Stop for a sliding tray, so that it cannot be pulled right out by mistake. For cleaning, one finger must free it from the front; pushed back in, the tray must catch again by itself.

Positions with the tray at its stop, in mm: x from the tray's middle, y back from the rear face of the surround it passes through, z from the tray's top.
- Tray: M3 threads at x ±5, y 38.5; its rear edge is at y 46.
- Surround: 6 thick. Its opening is 114 wide, with the upper edge at z 14.3; above that it is solid to z 27.
- A fixed deck lies over the tray at z 25.2.
- In front of the surround, the shut front of the next tray up reaches 11 mm out, with its lower edge at z 21.
- A microplate occupies the tray forward of y -45.
- Pull on the tray: 50 N at worst.
- Up to 70 C, wiped with ethanol.
- 900 a year.

Stopping, releasing and catching again can all come from one strip of 301 spring steel, 0.5 mm thick and 22 mm wide, cut and folded.

It is screwed flat to the tray's tail and rises forward at 27 degrees. Two fingers, 5 mm wide, end at y 0, 2.5 mm above the opening's edge, and butt against the surround. When the tray is pushed in, the edge rides up the slope and presses them down, until they spring up behind it.

Between them a tab 10 mm wide bends forward under the edge and reaches 14 mm out in front of the surround. Pressing it down lowers the fingers and frees the tray. Under the shut front of the next tray up, only its last 3 mm stand clear, and there are 9 mm over the rest. That is tight for a fingertip, and must be tried.

A hard pull pushes the fingers up. They don't reach the deck, 8 mm higher, for the tab lies only 1.5 mm under the opening's edge, which stops it. From then on it is mostly the fingers that bend, where they leave the strip. Their tips, with what they rise, stand about 6 mm above that place. At 50 N the two, together 10 mm wide, see 6 x 50 x 6 / (10 x 0.5²) = 720 MPa. Hard-rolled strip yields at about 965 MPa, but one finger may take more than its half of the pull, so this needs a test.

The model, in build123d:

```python
"""Drawer catch. z is measured from the tray's top, but y from the tray's front end: at the stop, the surround's rear face is at y 178."""

import math
from build123d import *

PITCH = 36
TRAVEL = 172
SURROUND_T = 6
MOUTH_H = 23.2
DECK_DOWN = 11
TRAY_L = 224
TRAY_T = 8
TRAY_LIFT = 0.3
TRAY_DOWN = DECK_DOWN - TRAY_LIFT
STRIP_T, STRIP_R = 0.5, 2  # the strip's thickness and inner bend radius
CATCH_W, CATCH_ROOT, CATCH_RISE, CATCH_TAB, CATCH_HOLES = 22, TRAY_L - 13, 27, (10, 20), [(x, TRAY_L - 7.5) for x in (-5, 5)]  # the tab's width and reach
CATCH_Y, LINTEL = TRAVEL + SURROUND_T, MOUTH_H / 2 + TRAY_DOWN - TRAY_T  # the mouth's upper rear edge, seen from the open tray's top
CUT = Mode.SUBTRACT


def folded(points, t, r):
    """The section of a sheet of thickness t that is bent through the points of its middle line."""
    points = [Vector(p) for p in points]
    ways = [(b - a).normalized() for a, b in zip(points, points[1:])]
    turns = list(zip(ways[:1] + ways, ways + ways[-1:]))
    mitres = [(a + b).cross(Vector(0, 0, t / 2)) / (1 + a.dot(b)) for a, b in turns]
    with BuildSketch() as section:
        Polygon(*[p + m for p, m in zip(points, mitres)], *[p - m for p, m in zip(points, mitres)][::-1], align=None)
        for p, m, (a, b) in list(zip(points, mitres, turns))[1:-1]:
            outward = m if a.cross(b).Z > 0 else -m
            fillet(section.vertices().sort_by_distance(p + outward)[0], r + t)
            fillet(section.vertices().sort_by_distance(p - outward)[0], r)
    return section.sketch


middle, rise, (tab_w, tab_l) = STRIP_T / 2, math.radians(CATCH_RISE), CATCH_TAB
tip, knee = CATCH_Y + middle * math.sin(rise), CATCH_ROOT - (LINTEL - 1.5) / math.tan(rise)

def ramp(y):
    return [(TRAY_L - 3, middle), (CATCH_ROOT, middle), (y, middle + (CATCH_ROOT - y) * math.tan(rise))]

with BuildPart() as catch:
    with BuildSketch(Plane.YZ):
        add(folded(ramp(tip), STRIP_T, STRIP_R))
    extrude(amount=CATCH_W / 2, both=True)
    Box(tab_w + 2, 2 * (knee + 2), 2 * PITCH, mode=CUT)
    with BuildSketch(Plane.YZ):
        add(folded([*ramp(knee), (CATCH_Y - tab_l, LINTEL - 3)], STRIP_T, STRIP_R))
    extrude(amount=tab_w / 2, both=True)
    with Locations(*CATCH_HOLES):
        Hole(1.6, 2)

result = catch.part
```
